Sheets stacked 59.5 mm long form the iron of a servo motor's stator, 3.4 million of them a year. Twelve coils sit on twelve teeth, each coil 8.4 mm long radially and up to 3.8 mm thick a side, wound in place by a needle that enters from the bore over 0.25 mm slot insulation. A ten-pole rotor turns inside at 3000 rpm; it is 43 mm over its magnets and 44 mm over its end cups. Outside, the stack is to sit 0.1 mm tight in a 74.9 mm aluminium bore. End insulators locate on it with four pegs, up to 1.8 mm thick, at radius 35 mm, a quarter turn apart and in line with teeth.

Ten poles at 3000 rpm make the field alternate at 250 Hz. Eddy loss grows with the square of thickness, so I take 0.35 mm M270-35A; 0.5 mm sheet would double that loss. A progressive die stamps it from strip with bonding varnish, which joins the stack without welds that would short the sheets.

The outside is 75 mm and the bore 45 mm, which leaves 0.5 mm round the cups. Teeth are 5.8 mm wide with parallel sides, so the flux density stays even along them. Each tooth's flux splits in two behind it, and the ring is about 2.8 mm at its thinnest, close to half a tooth.

The slots run from 23.9 to 33.5 mm, room for the coil and its insulation. Tips 9.1 mm wide leave a 2.6 mm mouth for the needle. The four 2 mm peg holes lie behind teeth, where the ring is 4 mm deep.

The part in CadQuery (millimetres):

```python
"""Stator lamination."""

import math
import cadquery as cq

STATOR_D = 75
SHEET = 0.35
TEETH, STATOR_ID = 12, 45
TOOTH_W, TIP_W, TIP_BACK, TIP_R, SLOT_BACK, SLOT_R = 5.8, 9.1, 23.9, 0.3, 33.5, 0.8
PEG_R = 35
PEG_HOLE = 2


def lean(height, degrees):
    return height * math.tan(math.radians(degrees))


def pinwheel(x, y):
    return [(x, y), (-y, x), (-x, -y), (y, -x)]


def corners_at(wire, *points):
    return [v for v in wire.Vertices() if any(math.dist(v.toTuple()[:2], p) < 0.01 for p in points)]


def across_slot(side):
    """Points beside the tooth on +x, mirrored to its neighbour, in the order in which a line round the slot meets them."""
    c, s = math.cos(2 * math.pi / TEETH), math.sin(2 * math.pi / TEETH)
    return [(x * c + y * s, x * s - y * c) for x, y in side[::-1]]


def slot_wall():
    """Corners of a slot's wall from one tooth tip to the next; the slot lies between the tooth on +x and its neighbour."""
    side = [(TIP_BACK, TIP_W / 2), (TIP_BACK, TOOTH_W / 2), (SLOT_BACK, TOOTH_W / 2)]
    return [*side, (SLOT_BACK, lean(SLOT_BACK, 180 / TEETH)), *across_slot(side)]


def slot_outline():
    mouth = [(STATOR_ID / 2 - 1.5, TIP_W / 2)]
    wall = slot_wall()
    slot = cq.Wire.makePolygon([*mouth, *wall, *across_slot(mouth)], close=True)
    slot = slot.fillet2D(SLOT_R, corners_at(slot, *wall[1:-1]))
    return slot.fillet2D(TIP_R, corners_at(slot, wall[0], wall[-1]))


PEGS = pinwheel(PEG_R, 0)

part = (
    cq.Workplane("XY")
    .circle(STATOR_D / 2)
    .circle(STATOR_ID / 2)
    .pushPoints(PEGS)
    .circle(PEG_HOLE / 2)
    .extrude(SHEET)
)

slot = cq.Workplane("XY").add(slot_outline()).toPending().extrude(SHEET)
for i in range(TEETH):
    part = part.cut(slot.rotate((0, 0, 0), (0, 0, 1), i * 360 / TEETH))

result = part
```
